The rotating barrel of a tube cutter's rear chuck, 298 mm across with a 22 mm thick wall, has two 50 mm holes through which the mechanism inside is greased. They lie side by side along the barrel with centres 70 mm apart, and they must be closed against dust and spatter while it turns at up to 62 rpm, yet opened with a hand tool; 40 machines are built a year.

One cover over both holes means one part to take off. A flat plate would not seal on a round barrel, so I bend 2 mm DC01 to the barrel's 149 mm radius after laser cutting, and nickel plate it against rust.

It is 170 mm long and spans 60 degrees, about 156 mm of arc. That leaves 25 mm of lap beyond the holes along the barrel and over 50 mm round it, enough to put the screws outside the holes. Four M5 screws in 5.5 mm holes hold the corners, 12 mm from the ends and 5 degrees from the sides. The barrel's wall is thick enough to be tapped for them.

Speed is no concern: at 62 rpm the pull outward is 6.5² x 0.15 = 6.3 m/s², less than the cover's own weight.

The part in build123d (millimetres):

```python
"""Barrel cover. Closes the holes through which the wedge slots are greased."""

from math import cos, radians, sin
from build123d import *

SKIN = 2
CLEAR = {3: 3.4, 4: 4.5, 5: 5.5, 6: 6.6, 8: 9, 10: 11, 12: 13.5, 14: 15.5, 16: 17.5}  # ISO 273 medium
BARREL_D = 298
COVER_X, COVER_ARC = (547, 717), (180, 240)
COVER_SCREWS = [(x, a) for x in (COVER_X[0] + 12, COVER_X[1] - 12) for a in (COVER_ARC[0] + 5, COVER_ARC[1] - 5)]


def polar(r, angle, about=(0, 0)):
    return about[0] + r * cos(radians(angle)), about[1] + r * sin(radians(angle))


def both(width, middle=0):
    return middle - width / 2, middle + width / 2


def mid(limits):
    return (limits[0] + limits[1]) / 2


def span(limits):
    return limits[1] - limits[0]


def sector(radii, angles, about=(0, 0)):
    with BuildSketch() as sketch:
        with BuildLine():
            inner, outer = [ThreePointArc(*[polar(r, a, about) for a in (angles[0], mid(angles), angles[1])]) for r in radii]
            Line(inner @ 0, outer @ 0)
            Line(inner @ 1, outer @ 1)
        make_face()
    return sketch.sketch


def pad(sketch, axis, limits, mode=Mode.ADD):
    """Extrudes a sketch along an axis between two limits."""
    low, high = sorted(limits)
    plane = {"X": Plane.YZ.offset(low), "Y": Plane.XZ.offset(-high), "Z": Plane.XY.offset(low)}[axis]
    extrude(plane * sketch, amount=high - low, dir=plane.z_dir, mode=mode)


def radial(x, angle, r):
    """A place on a cylinder about X, with its Z pointing outward."""
    return Rot(angle - 90, 0, 0) * Pos(x, 0, r)


def radial_holes(d, radii, at):
    with Locations([radial(x, angle, mid(radii)) for x, angle in at]):
        Cylinder(d / 2, span(radii), mode=Mode.SUBTRACT)


with BuildPart() as piece:
    pad(sector((BARREL_D / 2, BARREL_D / 2 + SKIN), COVER_ARC), "X", COVER_X)
    radial_holes(CLEAR[5], both(20, BARREL_D / 2), COVER_SCREWS)

result = piece.part
```
